The fixed core of a flooded outer-rotor motor carries its stator and both shaft bearings. Zero is the rear face of the pylon's web, and distances run aft.

Web: 3 mm thick, with a 20 mm centre hole, four M4 clearance holes on a 30 mm circle and two on 28 for the nose. The two lie level with the axis, the four at 45° to them. Behind it the pylon's bore is 51 mm.
Bearings: two, 8 x 16 x 5 mm. The rotor's shims meet their inner rings at −3 and at 46.9.
Stator: 20 mm bore, from 13.5 to 43.5, with a 3 mm keyway on the right as seen from aft. A winding ring bored 23.4 starts at 6.5. Its socket, 11 mm across, runs forward 17.3 mm below the axis.

Thrust is 108 N either way through the bearings, and the peak torque on the stator is 2.2 N m. The unit dives to 100 m in salt water, and the bearings' rubber lips must not see that pressure. Yearly need: 500.

Everything here is concentric, so I turn it from one 6061 bar: a flange 48 x 6 mm and a tube just under 20 mm outside and 14 mm inside. The same diameter continues 3 mm forward as a pilot in the web's hole.

Each bearing is pressed into a 15.99 mm seat at its end of the tube, against an inward shoulder. Thrust ahead loads the rear shoulder, thrust astern the front one, so neither relies on the press fit.

A 23 mm shoulder stops the stator at 13.5 and just clears the winding ring. The stator is bonded on, with a 3 x 12 mm key. At 2.2 N m the key carries 220 N on about 15 mm², or 15 N/mm². Its slot leaves 1.2 mm of tube.

Three radial 2 mm holes run from the bore through the flange to its rim. They flood the tube, so water stands on both sides of the bearings at any depth. They pass between the six M4 threads and the socket's hole.

The part in OpenSCAD (millimetres):

```openscad
/*
Motor base. Flange and bearing tube.

z = 0 is the rear face of the pylon's web, z runs aft and y points up.
WEB_TO and the names in _X count from the pylon's front face, 4.5 mm further forward.
*/

$fn = 96;

eps = 0.01;
EDGE = 0.3;
LEAD_IN = 0.5;
PILOT_PLAY = 0.04;
WEB_TO = 4.5;
SOCKET_HOLE_D = 11.4;
SOCKET_R = 17.3;
NOSE_SCREW_PITCH = 28;
BEARING_D = 16;
BEARING_W = 5;
BEARING_SEAT_D = BEARING_D - 0.01;
MOTOR_FLANGE_D = 48;
MOTOR_FLANGE_T = 6;
MOTOR_PILOT_L = 3;
MOTOR_PCD = 30;
TUBE_D = 20;
TUBE_BORE = 14;
TUBE_SHOULDER_D = 23;
FLOOD_D = 2;
FLOOD_X = 8.5;
FLOOD_ANGLES = [90, 202.5, 337.5];  // they vent, flood and rinse the tube, so that no depth pressure stands across a bearing
STATOR_X = 18;
STATOR_L = 30;
KEY_W = 3;  // DIN 6885 A 3 x 3 x 12
KEY_L = 12;
KEY_DEPTH = 1.8;
SEAM_X = 51;
RING_FLOOR = 1.4;
SHIM_T = 1;
TUBE_END_X = SEAM_X + RING_FLOOR - SHIM_T;
KEY_X = STATOR_X + STATOR_L / 2;

length = TUBE_END_X - WEB_TO;
shoulder = STATOR_X - WEB_TO;

module ring_of(diameter, count, start = 0) {
    for (k = [0 : count - 1])
        rotate([0, 0, start + k * 360 / count])
            translate([diameter / 2, 0, 0])
                children();
}

// A place at radius r on a round piece, with its z pointing outward.
module radial(angle, r, z) {
    rotate([0, 0, angle])
        translate([r, 0, z])
            rotate([0, 90, 0])
                children();
}

// Flange, pilot and tube, with the bore and a bearing seat at each end.
module body() {
    tube_r = (TUBE_D - PILOT_PLAY) / 2;
    flange_r = MOTOR_FLANGE_D / 2;
    seat_r = BEARING_SEAT_D / 2;
    front = -MOTOR_PILOT_L;

    rotate_extrude()
        polygon([
            // outside, from the pilot aft
            [seat_r + EDGE, front],
            [tube_r - LEAD_IN, front],
            [tube_r, front + LEAD_IN],
            [tube_r, 0],
            [flange_r - EDGE, 0],
            [flange_r, EDGE],
            [flange_r, MOTOR_FLANGE_T - EDGE],
            [flange_r - EDGE, MOTOR_FLANGE_T],
            [TUBE_SHOULDER_D / 2, MOTOR_FLANGE_T],
            [TUBE_SHOULDER_D / 2, shoulder],
            [tube_r, shoulder],
            [tube_r, length - LEAD_IN],
            [tube_r - LEAD_IN, length],
            // inside, back to the pilot
            [seat_r + EDGE, length],
            [seat_r, length - EDGE],
            [seat_r, length - BEARING_W],
            [TUBE_BORE / 2, length - BEARING_W],
            [TUBE_BORE / 2, front + BEARING_W],
            [seat_r, front + BEARING_W],
            [seat_r, front + EDGE]
        ]);
}

module flange_hole(d) {
    translate([0, 0, -eps])
        cylinder(d = d, h = MOTOR_FLANGE_T + 2 * eps);
}

module keyway() {
    translate([TUBE_D / 2 - KEY_DEPTH, 0, KEY_X - WEB_TO])
        rotate([90, 0, 90])
            linear_extrude(KEY_W)
                hull()
                    for (side = [-1, 1])
                        translate([0, side * (KEY_L - KEY_W) / 2])
                            circle(d = KEY_W);
}

difference() {
    body();
    ring_of(MOTOR_PCD, 4, 45) flange_hole(4);
    ring_of(NOSE_SCREW_PITCH, 2) flange_hole(4);
    translate([0, -SOCKET_R, 0]) flange_hole(SOCKET_HOLE_D);
    for (a = FLOOD_ANGLES)
        radial(a, 0, FLOOD_X - WEB_TO)
            cylinder(d = FLOOD_D, h = MOTOR_FLANGE_D);
    keyway();
}
```
